- A lever under a dropout fuse tube. The fuse link's tail holds it up; when the link melts, it must throw the tail out and free the tube's latch tooth.
- Datum: its 5 mm axle; forward and up are positive.
- Sits in a pocket 21 mm wide with a flat roof 8 mm up, which stops it at both ends of about 75 degrees.
- Straddles a coil spring on the axle, 14.7 mm across and 16.6 mm long, which turns it down with 430 N·mm when armed.
- Tooth: 23 mm wide, from 12 to 17 mm forward, tip 4 mm up. It pushes forwards with about 75 N.
- Tail: 4 mm strand, coming down about 40 mm forward and running back underneath.
- Steady pull on the link: under 44 N.
- Rain and hot gas; 20,000 a year.

The 44 N limit shapes this lever. The tooth pushes close to the axle and the tail pulls far from it: (75 × 4 + 430) / 38.5 mm = 19 N on the link. A tail that slides freely round the heel raises that to about 30 N, still inside.

A channel stamped from 1.5 mm stainless 304 suits it. It is 20 mm wide outside and 17 mm inside, so it fits the pocket and clears the spring. The web lies 8 mm below the axle, just under the coils. Stainless needs no coating against rain and gas.

Both flanges have a notch for the tooth. Its front wall is at 17.1 mm, 0.1 mm clear of the tooth, and its floor is 2 mm below the tooth's tip.

The flanges' top edges meet the roof when armed. After 75 degrees the heel, 10 mm behind the axle, meets the same roof, so no extra stop is needed. A slot 5 mm wide and 5 mm deep in the front end keeps the tail central.

The part in build123d (millimetres):

```python
"""Flipper."""

from build123d import *

THROUGH = 100
ROOF_Z = 8
STOP_X = 12
TOOTH_T = 5
FLIPPER_T, FLIPPER_W, FLIPPER_R, FLIPPER_HOLE, WEB_Z, HEEL_X, TIP_X, NOTCH = 1.5, 20, 1.5, 5.2, -8, -10, 41, 5
DETENT_X, DETENT_Z = STOP_X + TOOTH_T + 0.1, 4
FLANGE_Z = WEB_Z + FLIPPER_R
FLANGE = [(HEEL_X, FLANGE_Z, 0), (-5, 5.5, 4), (6, ROOF_Z, 2), (9, ROOF_Z, 1), (10.5, DETENT_Z - 2, 1), (DETENT_X, DETENT_Z - 2, 1),
          (DETENT_X, ROOF_Z, 1), (24, ROOF_Z, 6), (TIP_X, -1.5, 2), (TIP_X, FLANGE_Z, 0)]


def outline(*corners):
    """Sketch feature: a polygon from (x, y, corner radius)."""
    with BuildLine() as rim:
        FilletPolyline([c[:2] for c in corners], radius=[c[2] for c in corners], close=True)
    make_face(rim.edges())


def cross_hole(d, at=(0, 0)):
    with Locations(Plane.XZ * Pos(*at)):
        Cylinder(d / 2, THROUGH, mode=Mode.SUBTRACT)


with BuildPart() as flipper:
    with BuildSketch(Plane.YZ), Locations((0, WEB_Z + TIP_X / 2)):
        RectangleRounded(FLIPPER_W, TIP_X + 2 * FLIPPER_T, FLIPPER_R + FLIPPER_T)
        RectangleRounded(FLIPPER_W - 2 * FLIPPER_T, TIP_X, FLIPPER_R, mode=Mode.SUBTRACT)
    extrude(amount=TIP_X, both=True)
    with BuildSketch(Plane.XZ):
        outline(*FLANGE, (TIP_X, 2 * WEB_Z, 0), (HEEL_X, 2 * WEB_Z, 0))
    extrude(amount=FLIPPER_W, both=True, mode=Mode.INTERSECT)
    cross_hole(FLIPPER_HOLE)
    with BuildSketch(), Locations((TIP_X, 0)):  # the link's tail lies in this notch
        SlotOverall(2 * NOTCH, NOTCH)
    extrude(amount=-THROUGH, mode=Mode.SUBTRACT)

result = flipper.part
```
